At the foot of an immersion blender's arm, this part joins the tube to the bell and holds the shaft's lower bearing and seal. Heights in mm count upward from the seal's food-side face: the seal (9 x 30 x 7) fills 0 to 7, a 10 x 26 x 8 ball bearing that must locate the shaft both ways fills 11 to 19, the bell's 1.5 mm stainless roof with its 37 mm hole lies at 5.5 to 7, and the 40 mm stainless tube starts at 9.5, bored 37.5 mm for 14.5 mm. It lives in boiling soup and wash water, must hold 0.3 bar and 50 N sideways at the bell's feet, 59 mm below the datum, while the shaft turns at 10,000 rpm; 4,000 are needed a year.

Food and wash water touch this joint, so it must have no crevice and no leak. I make it of 304, turned from hollow bar and TIG welded to tube and bell. Welding pulls a bore out of round, so the bearing and seal seats are finished afterwards.

A 36.9 mm nose centres the bell, and a 45 mm ring rests on its roof. Above the ring a 37.4 mm shank, 13.5 mm long, centres the tube. The side load is small here: 50 N × 68.5 mm is 3.4 Nm at the tube's end.

Inside, the 30 mm seal seat opens downward and ends on a shoulder at 7 mm. The bearing seat is 25.995 mm. The bearing goes in from below against a shoulder with a 22 mm bore, and a circlip in a 27.2 mm groove holds it there, so it takes thrust both ways. All seats open the same way and can be bored in one chucking, which keeps seal and bearing in line.

The model, in CadQuery:

```python
"""Foot hub."""

import cadquery as cq

TUBE_D, TUBE_Z, FOOT_RING = 40, 68.5, 45
TUBE_SEAT = 37.5
BELL_HIGH = 66
FOOT_Z, FOOT_NOSE, FOOT_TOP = 59, 37, 82  # the hub that holds seal and foot bearing
BEARING_D = 26
BEARING_W = 8
BEARINGS = (70, 308, 546.5)
BEARING_SEAT = 25.995
BORE_GROOVE = 27.2
BORE_CLIP_T = 1.2
SEAL_D = 30
SEAL_W = 7


def turned(outline):
    """A body of revolution about z from its corners (r, z)."""
    return cq.Workplane("XZ").polyline(outline).close().revolve(360, (0, 0), (0, 1))


RING_Z, LEDGE, GROOVE_TOP, FOOT_LONG = BELL_HIGH - FOOT_Z, TUBE_Z - FOOT_Z, BEARINGS[0] - FOOT_Z, FOOT_TOP - FOOT_Z
FOOT_OUTSIDE = [(FOOT_NOSE / 2 - 0.55, 0), (FOOT_NOSE / 2 - 0.05, 0.5), (FOOT_NOSE / 2 - 0.05, RING_Z), (FOOT_RING / 2, RING_Z), (FOOT_RING / 2, RING_Z + 0.7),
                (TUBE_D / 2 + 0.3, LEDGE), (TUBE_SEAT / 2 - 0.05, LEDGE), (TUBE_SEAT / 2 - 0.05, FOOT_LONG - 1), (TUBE_SEAT / 2 - 0.6, FOOT_LONG)]
FOOT_INSIDE = [(BEARING_D / 2 - 2, FOOT_LONG), (BEARING_D / 2 - 2, GROOVE_TOP + BEARING_W), (BEARING_SEAT / 2, GROOVE_TOP + BEARING_W),
               (BEARING_SEAT / 2, SEAL_W + 0.8), (BEARING_D / 2 + 0.3, SEAL_W), (SEAL_D / 2, SEAL_W), (SEAL_D / 2, 0.8), (SEAL_D / 2 + 0.3, 0)]

groove = (
    cq.Workplane("XY", origin=(0, 0, GROOVE_TOP - BORE_CLIP_T - 0.1))
    .circle(BORE_GROOVE / 2)
    .extrude(BORE_CLIP_T + 0.1)
)
hub = turned(FOOT_OUTSIDE + FOOT_INSIDE).cut(groove)

result = hub
```
